The upper arm of our robot ends in a half round, and a light there shows that the motors are on. It should be seen from in front, above and behind. You design the light-guiding piece.

Datum is the centre of the half round. The arm's wall has an outer radius of 62 mm and an opening at the top, 52.6 mm wide and 6.5 mm high. Inside, two M3 threads lie 46 mm above the centre, 18 mm to each side, level with the opening's floor. The same screws hold a small board, 44 x 13 mm, on top of your piece. Its three LEDs sit in a row between the screws and face down into it. Stay within 70 mm of the centre. 1,500 a year.

The light has to travel from the LEDs out through the wall, so the piece is a flat guide of clear acrylic, lit from inside and seen at its edge. Sheet of 6 mm leaves 0.5 mm of play in the height of the opening, and a width of 52 mm leaves 0.6 across it. The sheet must be extruded, which keeps its thickness to 5 %, or 0.3 mm, so at least 0.2 mm of play remains. Cast sheet of 6 mm may be up to 1 mm thicker, and would then not fit the opening.

The outer edge is an arc of 66.5 mm radius. It follows the arm's round end and stands 4.5 mm proud of the wall, so it can be seen from in front and behind as well as from above. Laser cutting leaves this edge polished, which saves a finishing step on the one face that shows.

A window of 24 x 10 mm gives the LEDs room, and their light enters the acrylic through its wall, 14.5 mm from the rim. The two 3.4 mm holes keep 4.3 mm of material to that window.

The model, in FreeCAD:

```python
"""Lamp lens, drawn flat: the origin is the centre of the half round, y points up, and z = 0 lies on the opening's floor."""

import FreeCAD as App
import Part
from FreeCAD import Vector

CLEAR = {3: 3.4, 4: 4.5, 5: 5.5}
LAMP_PITCH = 36
LAMP_SCREW_AT = 46
LAMP_WIDE = 52
LAMP_R = 66.5
LAMP_THICK = 6


def rounded_plate(wide, high, r, y):
    """A plate with round corners, centred on x = 0 and the given y."""
    plate = Part.makeBox(wide, high, LAMP_THICK, Vector(-wide / 2, y - high / 2, 0))
    corners = [e for e in plate.Edges if e.BoundBox.ZLength > LAMP_THICK / 2]
    return plate.makeFillet(r, corners)


part = Part.makeCylinder(LAMP_R, LAMP_THICK)
part = part.common(rounded_plate(LAMP_WIDE, 40, 3, LAMP_SCREW_AT + 13))
part = part.cut(rounded_plate(24, 10, 2, LAMP_SCREW_AT + 1))  # room for the LEDs

for x in (-LAMP_PITCH / 2, LAMP_PITCH / 2):
    part = part.cut(Part.makeCylinder(CLEAR[3] / 2, 16, Vector(x, LAMP_SCREW_AT, -8)))

result = part
Part.show(result)
```
